The outer half of an intercom's handset is what the hand holds, and what fingertips must catch when the handset hangs sunk in its cradle with its seam level with the case beside it. From the middle of the seam (y toward the ear, z outward, mm), the inner half has a 55 x 204 outline with 10 corners, a lip 1 thick and 1.5 high set 1.4 in, and 2.9 screws arriving at y -86, 0 and 93 at z -0.5; a receiver's back lies at y 70.5, z -8.6 and a microphone's at y -68, z -4.5, both on foam that must stay squeezed. The cord's 5.8 neck passes the foot on the seam and must not turn, nothing may stand more than 30 over the seam, and the yearly need is 50,000.

Fingertips come first. Above the seam the flanks stay nearly upright for 6 mm, so there is a band to grip while the inner half is sunk beside the case. Then they slope in to a back 18 mm high, arched along its length and slightly crowned, with 3.5 mm edge radii for the palm.

ABS, 2.4 mm thick, moulds this with a good surface and stands daily handling. The seam is the widest section, so the mould opens straight off it.

The inside does the clamping. Two crosses of 1.7 mm ribs reach down to the capsules' backs and hold them on their foam as the handset closes, so the capsules need no screws or glue. Three 6.2 mm bosses take the screws from the inner half, so none shows on the back. The foot has half of a 5.4 mm hole, which squeezes the cord's 5.8 mm neck and keeps it from turning.

CAD program (CadQuery, mm):

```python
"""Handset back."""

from math import radians, tan
import cadquery as cq

WALL = 2.4
DRAFT = 1.5
RIB_DRAFT = 0.6
PLAY = 0.2
LIP_T, LIP_H = 1, 1.5
BOSS_D = 6.2
PILOT_D = 2.3
HAND_W, HAND_L, HAND_R, HAND_EDGE = 55, 204, 10, 3.5
BACK_H = 18
ARCH_R = 1000
CROWN_R = 300
BACK_BAND = 6
EAR_DEPTH = 21
BACK_SECTION = (BACK_H + 0.5, 47, 189, 23)
HAND_SCREWS, HAND_JOINT_Z = [(0, -86), (0, 0), (0, 93)], -0.5
RECEIVER_H = 8
RECEIVER_Y = 70.5
MIC_H = 4.5
MIC_Y = -68
MIC_FLOOR = -10
GASKET_SET = 2
MIC_GASKET_SET = 1
EAR_FLOOR = WALL - EAR_DEPTH
RECEIVER_Z, MIC_Z = EAR_FLOOR + GASKET_SET, MIC_FLOOR + MIC_GASKET_SET
CAPSULES = [(RECEIVER_Y, RECEIVER_Z + RECEIVER_H), (MIC_Y, MIC_Z + MIC_H)]
GROOVE_D = 5.4


def rounded(w, h, r):
    """A rounded rectangle."""
    return cq.Sketch().rect(w, h).vertices().fillet(r)


def block(w, h, z0, z1, angle=RIB_DRAFT):
    """A rectangle at z0 that narrows by its draft toward z1."""
    return cq.Workplane("XY", origin=(0, 0, z0)).rect(w, h).extrude(z1 - z0, taper=angle)


def post(d, z0, z1, angle=RIB_DRAFT):
    """A circle at z0 that narrows by its draft toward z1."""
    height = abs(z1 - z0)
    tip = d / 2 - height * tan(radians(angle))
    return cq.Workplane(
        obj=cq.Solid.makeCone(
            d / 2, tip, height, cq.Vector(0, 0, z0), cq.Vector(0, 0, z1 - z0)
        )
    )


def lip(w, h, r, z, play=0):
    """The locating lip along a seam; with play, the rebate that takes it."""
    outer, inner = (
        cq.Workplane("XY", origin=(0, 0, z))
        .placeSketch(rounded(w - 2 * inset, h - 2 * inset, r - inset))
        .extrude(LIP_H + play)
        for inset in (WALL - LIP_T - play, WALL + 5 * play)
    )
    return outer.cut(inner)


def hull(band_h, section, inset):
    """A handset shell's flanks: a drafted band at the seam, blended into a slope up to the section."""
    height, *tip = section
    lean = 2 * band_h * tan(radians(DRAFT))
    band = band_h - inset / 4
    sections = [
        rounded(w - 2 * inset, length - 2 * inset, r - inset).moved(cq.Location((0, 0, z)))
        for z, w, length, r in (
            (0, HAND_W, HAND_L, HAND_R),
            (band, HAND_W - lean, HAND_L - lean, HAND_R),
            (height - inset / 4, *tip),
        )
    ]
    return (
        cq.Workplane("XY")
        .placeSketch(*sections)
        .loft(ruled=True)
        .edges()
        .filter(lambda e: abs(e.Center().z - band) < 0.1)
        .fillet(HAND_EDGE - inset)
    )


def back_form(inset=0):
    """The handset's back, arched along its length and crowned across it; with an inset, the room inside it."""
    return (
        cq.Workplane("XZ")
        .moveTo(0, BACK_H - 2 * ARCH_R + CROWN_R)
        .circle(CROWN_R - inset)
        .revolve(360, (0, BACK_H - ARCH_R), (1, BACK_H - ARCH_R))
        .intersect(hull(BACK_BAND, BACK_SECTION, inset))
        .faces(">Z")
        .edges()
        .fillet(HAND_EDGE - inset)
    )


groove = (
    cq.Workplane("XZ", origin=(0, -HAND_L / 2, 0))
    .circle(GROOVE_D / 2)
    .extrude(2 * WALL, both=True)
)
body = (
    back_form()
    .cut(back_form(WALL))
    .cut(lip(HAND_W, HAND_L, HAND_R, 0, PLAY))
    .cut(groove)
)

# Screw bosses, and crosses that press the capsules onto their gaskets
for x, y in HAND_SCREWS:
    crest = BACK_H - y ** 2 / (2 * ARCH_R)
    body = body.union(post(BOSS_D, crest - WALL / 2, HAND_JOINT_Z).translate((x, y, 0)))
    body = body.cut(post(PILOT_D, HAND_JOINT_Z, crest - WALL).translate((x, y, 0)))
for y, top in CAPSULES:
    rib = block(8, 1.7, BACK_H - 4, top)
    for angle in (0, 90):
        body = body.union(rib.rotate((0, 0, 0), (0, 0, 1), angle).translate((0, y, 0)))

result = body
```
